- Job: the inner jaw of a friction hinge that holds a small camera bracket at any angle.
- Datum: the hinge axis, and the bracket arm's inner face, which is square to it.
- Arm: flat, its end rounded to 5.8 mm radius about the axis.
- Screw: M3 along the axis, tightened from the far side of the arm with a screwdriver only, pulling 80 N. Its nut is 5.5 mm across the flats and sits on this piece. A curved spring washer under its head is 0.4 mm thick and at least 0.65 mm high when free.
- Deck: upper face 6.7 mm below the axis, 3.6 mm thick. A slot through it is 8.2 mm wide and runs from 4.6 mm behind the arm's face to 0.4 mm past it.
- The jaw must follow the arm along the screw and must not rock or turn.
- A bar of the bracket swings past 10 mm from the axis, above the deck.
- Storage up to 50 °C; the grip must last.
- Quantity: 600 a year.

A jaw fixed to the deck would have to bend before it gripped. This one is loose, so the screw only squeezes it.

It is 4.2 mm thick in a 5 mm slot and slides 0.4 mm each way. A tenon 8 mm wide and 3.4 mm deep keeps it from turning. Shoulders 14.2 mm wide stand on the deck and stop it rocking. Their corners are 9.8 mm from the axis, just inside the swinging bar.

A hexagon pocket, 5.7 mm across the flats and 1.2 mm deep, holds the nut, so one screwdriver is enough. Behind it 3 mm of material carries the 80 N.

PETG is printed solid, to limit creep under the nut, with the friction face on the bed. That face comes out flat, and the pocket opens upward and needs no support. Solid PETG still creeps a little. The spring washer follows it and keeps the joint under pull, though at less than 80 N. As a steel beam 6 mm long, 2.8 mm wide and 0.4 mm thick it has a rate of about 680 N/mm, so 80 N presses it down by some 0.12 mm, not flat, and that is all the travel it can give back.

The part in CadQuery (millimetres):

```python
"""Hinge cheek. The inner lug of a fork. It stands on the deck with its tenon in a slot, holds the nut, and is drawn onto the arm by the hinge screw."""

import math

import cadquery as cq

M3_CLEAR, LEAD_IN = 3.4, 0.4
TOP_T = 3.6
HINGE_H = 10.3
LUG_W = 12.6
LUG_TOP = 16.8
LUG_R = 3.5
LUG_FOOT = 1.5
CHEEK_T, CHEEK_TOE = 4.2, 0.8
TENON_W = 8
TENON_PLAY = 0.2
NUT_AF, NUT_PLAY, NUT_SINK = 5.5, 0.2, 1.2  # pocket for an ISO 4032 M3 nut


def lug(thickness):
    """A hinge lug on a strip of the deck; heights from the deck's underside."""
    strip = cq.Workplane("XY").box(LUG_W + 4, TOP_T, thickness, centered=(True, False, False))
    foot = cq.selectors.BoxSelector(
        (-LUG_W / 2 - 1, TOP_T - 0.1, 0), (LUG_W / 2 + 1, TOP_T + 0.1, thickness)
    )
    return (
        cq.Workplane("XY")
        .box(LUG_W, LUG_TOP, thickness, centered=(True, False, False))
        .union(strip)
        .edges("|Z").edges(">Y").fillet(LUG_R)
        .edges("|Z").edges(foot).fillet(LUG_FOOT)
        .cut(cq.Workplane("XY", origin=(0, HINGE_H, 0)).circle(M3_CLEAR / 2).extrude(thickness))
    )


# Printed as part of the deck, it would split between its layers before it gripped
above_deck = cq.Workplane("XY", origin=(0, TOP_T, 0)).box(
    LUG_W + 2 * CHEEK_TOE, LUG_TOP, CHEEK_T, centered=(True, False, False)
)
tenon = (
    cq.Workplane("XY", origin=(0, TOP_T, 0))
    .rect(TENON_W, 2 * (TOP_T - TENON_PLAY))
    .extrude(CHEEK_T)
)
nut_pocket = (
    cq.Workplane("XY", origin=(0, HINGE_H, CHEEK_T))
    .polygon(6, (NUT_AF + NUT_PLAY) / math.cos(math.pi / 6))
    .extrude(-NUT_SINK)
)
cheek = (
    lug(CHEEK_T)
    .intersect(above_deck)
    .union(tenon)
    .edges("|Z").edges("<Y").chamfer(LEAD_IN)
    .cut(nut_pocket)
)

result = cheek
```
